A spring snaps a 10 kV load switch open, closed or earthed. It acts through either of two large gears on one small gear, fixed to the switch's rotor shaft. This part is the small gear.

- Turn the rotor by 60° when a large gear turns by 30°.
- The large gears have 48 teeth, module 3, 20° pressure angle. Their axes lie 108 mm from the rotor's.
- Their teeth run from 0.5 to 16.5 mm in front of a fixed plate.
- The rotor shaft is 24.94 mm across, with a key 8 mm wide and 20 mm long. The key spans 6.5 to 26.5 mm in front of the plate, and its top is 15.5 mm from the axis.
- The large gears are set for a tooth centred on the key. With a gap there, the rotor would stand 7.5° off.
- From 17 mm in front of the plate, a coil spring swings to within 30 mm of the axis.
- Peak torque at the rotor: 3.25 kN of spring x 27.3 mm / 2 = 44 N·m, applied suddenly. No play on the shaft.
- Make 900 a year.

Half the angle in, full angle out, means half the teeth: 24, on a 72 mm pitch circle. The tooth force is 44 N·m / 36 mm = 1.22 kN. Over a 16 mm face at module 3 the tooth root sees about 76 MPa, which leaves C45 a good reserve for the blow at the start of each stroke.

The teeth reach 39 mm from the axis, so they must stop before the spring's plane. Only a hub of 44 mm diameter goes on forward, 8 mm clear of the spring. Without it the key would drive over just 10 of its 20 mm. With it the whole key works, and the bore grips the shaft over 31.5 mm.

The bore is 24.89 mm, a 0.05 mm press fit, so the gear can't rock on the shaft as the torque reverses. The key carries the torque if the fit ever slips.

The blank is turned and bored, the keyway broached and the teeth hobbed, one of them in line with the keyway, then it is blackened.

CAD program (CadQuery, mm):

```python
"""Switch pinion. y = 0 is the plane of the spring's axis, 39 mm in front of the plate; +y leads to the plate."""

import math
import cadquery as cq

BULKHEAD_Y = 130
GEAR_MODULE = 3
PINION_TEETH = 24
GEAR_W = 16
PINION_HUB = 44
MECHANISM_Y = 40
MECHANISM_T = 6
BACK_PLATE_T = 6
END_PLAY = 0.5
RUNNING_FIT = 0.06
PRESS_FIT = 0.05
LARGE_BUSH = (30, 25)
ROTOR_KEY = (8, 20, 7)
KEYWAY_TOP = 15.8
EYE_T = 13


def polar(radius, angle):
    return radius * math.cos(math.radians(angle)), radius * math.sin(math.radians(angle))


MECHANISM_FOOT = BULKHEAD_Y - BACK_PLATE_T
SHOULDER_YS = (MECHANISM_Y + MECHANISM_T + END_PLAY, MECHANISM_FOOT - END_PLAY)
SPRING_Y = sum(SHOULDER_YS) / 2
LARGE_JOURNAL_R = (LARGE_BUSH[1] - RUNNING_FIT) / 2
GEAR_YS = (SHOULDER_YS[1] - SPRING_Y - GEAR_W, SHOULDER_YS[1] - SPRING_Y)  # from the spring's plane
ARM_YS = (EYE_T / 2 + END_PLAY, GEAR_YS[0] - END_PLAY)


def spur_gear(workplane, teeth):
    """Draws the outline of a gear on a workplane."""
    pitch_r = GEAR_MODULE * teeth / 2
    base, root, tip = pitch_r * math.cos(math.radians(20)), pitch_r - 1.25 * GEAR_MODULE, pitch_r + GEAR_MODULE

    def half_tooth(r):
        involute = [math.tan(a) - a for a in (math.radians(20), math.acos(min(base / r, 1)))]
        return math.degrees((math.pi * GEAR_MODULE / 2 - 0.1) / (2 * pitch_r) + involute[0] - involute[1])

    foot = max(base, root + 0.5)
    radii = [foot + (tip - foot) * k / 4 for k in range(5)]
    pitch = 360 / teeth
    outline = workplane.moveTo(*polar(root, -half_tooth(root)))
    for middle in (pitch * k for k in range(teeth)):
        rising = [polar(r, middle - half_tooth(r)) for r in radii]
        falling = [polar(r, middle + half_tooth(r)) for r in reversed(radii)]
        outline = (
            outline.lineTo(*rising[0])
            .spline(rising[1:], includeCurrent=True)
            .threePointArc(polar(tip, middle), falling[0])
            .spline(falling[1:], includeCurrent=True)
            .lineTo(*polar(root, middle + half_tooth(root)))
            .threePointArc(polar(root, middle + pitch / 2), polar(root, middle + pitch - half_tooth(root)))
        )
    return outline.close()


# The XZ workplane faces -Y, so negative lengths extrude towards +Y
gear = spur_gear(cq.Workplane("XZ", origin=(0, GEAR_YS[0], 0)), PINION_TEETH).extrude(-GEAR_W)
hub = cq.Workplane("XZ", origin=(0, ARM_YS[0], 0)).circle(PINION_HUB / 2).extrude(ARM_YS[0] - GEAR_YS[0])
bore = cq.Workplane("XZ").circle(LARGE_JOURNAL_R - PRESS_FIT / 2).extrude(-GEAR_YS[1])
keyway = cq.Workplane("XY").box(ROTOR_KEY[0], GEAR_YS[1], KEYWAY_TOP, centered=(True, False, False))  # DIN 6885

pinion = gear.union(hub).cut(bore).cut(keyway)

result = pinion
```
